Under a film carriage that comes down close to the floor, a plate must feel a foot and rise to open a safety switch. Positions are in mm, left or right of the mast's centre and behind the trolley's face. The carriage floor above reaches from right 184 to left 290 and from 25 to 207 back, with a strip 220 wide running on to the trolley. At its rear corners two ears, each 34 wide, run on to 290 back for the rear hangers; between them the film reel overhangs the floor to 271 back. The plate hangs on four sprung hangers at right 170/78.5, left 276/39.5, right 170/273.5 and left 276/273.5. A tappet with a 25 mm foot rests on it at left 4/162.5. Its underside stops 22 mm above the ground, and nothing may hang lower. The carriage floor is 33 mm above that underside, and the plate must be free to rise 20 mm. About 30 N at any point must lift it. The yearly need is 200.

The plate has to be light, so that a foot lifts it easily, and stiff, so that a push at one edge reaches the switch. Aluminium 5052-H32, 3.42 mm thick, weighs 1.2 kg, where steel would be 3.5 kg. Between hangers 446 mm apart, 30 N in the middle bends it about 0.9 mm. A 1.5 mm sheet would bend nearly 11 mm and use up over half the travel before the switch moved.

It is a flat laser-cut blank with the carriage floor's outline, carried straight across between the two ears, so neither the floor's edges nor the reel's overhang at the rear is left uncovered. The four outer corners are rounded, 10 mm in front and 14 mm at the rear. The hangers screw on studs pressed into four drilled 5 mm holes, with their heads flush in the underside. The top stays flat for the tappet, and there are no folds to take up the height.

CAD program (build123d, mm):

```python
"""Foot guard. x points left from the mast's centre and y to the rear, with the trolley's face at WEB_Y; the underside lies on z = 0."""

from build123d import *

PLATE = 9.53
SHEET = 3.42
TROLLEY_Y = 343
WEB_Y = TROLLEY_Y + PLATE
WEB_X = (-105, 115)
BASE_X = (-184, 290)
BASE_Y = (378, 560)
GUARD_REAR = 642
HANGERS = [(-170, 431), (276, 392), (-170, 626), (276, 626)]
GUARD_STUD = (5, 12)


def outline(*points):
    """A polygon; a third number rounds that corner."""
    with BuildSketch() as sketch:
        Polygon(*(p[:2] for p in points), align=None)
        for x, y, *radius in points:
            if any(radius):
                fillet(sketch.vertices().sort_by_distance((x, y, 0))[0], radius[0])
    return sketch.sketch


def holes(d, points, plane=Plane.XY, reach=30):
    """Cuts round holes square to a plane, this far to each side of it."""
    with Locations(plane), Locations(*points):
        Cylinder(d / 2, 2 * reach, mode=Mode.SUBTRACT)


def carriage_plan(*notch):
    """The outline that base and foot guard share, with these corners in its rear edge."""
    (right, left), front = BASE_X, BASE_Y[0]
    return outline((WEB_X[0], WEB_Y), (WEB_X[1], WEB_Y), (WEB_X[1], front, 4), (left, front, 10), (left, GUARD_REAR, 14), *notch, (right, GUARD_REAR, 14), (right, front, 10), (WEB_X[0], front, 4))


with BuildPart() as guard:  # light and stiff; its studs lie flush, so that nothing stands below it
    extrude(carriage_plan(), SHEET)
    holes(GUARD_STUD[0], HANGERS)

result = guard.part
```
